The shoulder of a robot arm is a cast barrel, open at one end so that fitters can reach the joint's electronics. This opening needs a removable cover.

- Barrel end: 92 across, flat, with a round mouth of 72 that is left as cast.
- Two M3 threads, 6 deep, stand opposite each other on an 81 circle about the barrel's axis.
- The cover keeps dust and fingers out and takes an occasional knock. It carries no other load.
- People work beside the arm, so nothing sharp may stand out, screw heads included.
- It has to come off with one hand tool and match the painted arm.
- Dry warehouse, 5 to 40 °C.
- 40 a year.

Forty covers a year do not pay for a mould, so I print the cap in PA12 powder and paint it.

It is 90 across on the 92 barrel. The 1 mm step all round hides any mismatch with the casting. The cap is 12 high, with its outer edge rounded to 7 mm for the people beside it. The middle is hollowed to a 2 mm roof, while the rim stays solid, 11.8 wide, to take knocks and screws.

A 2 mm spigot of 70.4 drops into the mouth. It has 0.8 of play a side because the mouth is as cast; the screws, in 3.4 holes, set the final place.

Two M3 x 6 button screws sit at the bottom of 6.2 wells, so no head stands out. The floor under each head is 1.5 thick, which leaves 4.5 mm of screw in the aluminium. Outside the wells 1.4 mm of wall remains at the foot. It thins out where a well meets the rounded edge, so that rim is smoothed before painting.

The model, in OpenSCAD:

```openscad
// Shoulder cap.

$fn = 180;

clear = 3.4;       // ISO 273, medium, M3
button_head = 5.7; // ISO 7380, M3

// A joint's round cap, and the mouth of the casting that it closes.
diameter = 90;
height = 12;
mouth = 72;
screw = 3;
angle = 0;

cap_spigot = 2;
cap_floor = 1.5;

spigot = mouth - 1.6;
edge = min(0.7 * height, 7);
well = button_head + 0.5;

eps = 0.01;

module bolt_circle(diameter, count, first = 0) {
    for (k = [0 : count - 1])
        rotate([0, 0, first + 360 * k / count])
            translate([diameter / 2, 0, 0])
                children();
}

module shell() {
    steps = 24;
    rotate_extrude()
        polygon(concat(
            [
                [0, height - 2],
                [spigot / 2 - 2, height - 2],
                [spigot / 2 - 2, -cap_spigot],
                [(spigot - 1) / 2, -cap_spigot],
                [spigot / 2, 0],
                [diameter / 2, 0]
            ],
            [for (k = [0 : steps])
                [diameter / 2 - edge + edge * cos(90 * k / steps),
                 height - edge + edge * sin(90 * k / steps)]],
            [[0, height]]
        ));
}

difference() {
    shell();
    bolt_circle(mouth + 3 * screw, 2, angle) {
        translate([0, 0, -eps])
            cylinder(d = clear, h = cap_floor + 2 * eps);
        translate([0, 0, cap_floor])
            cylinder(d = well, h = height);
    }
}
```
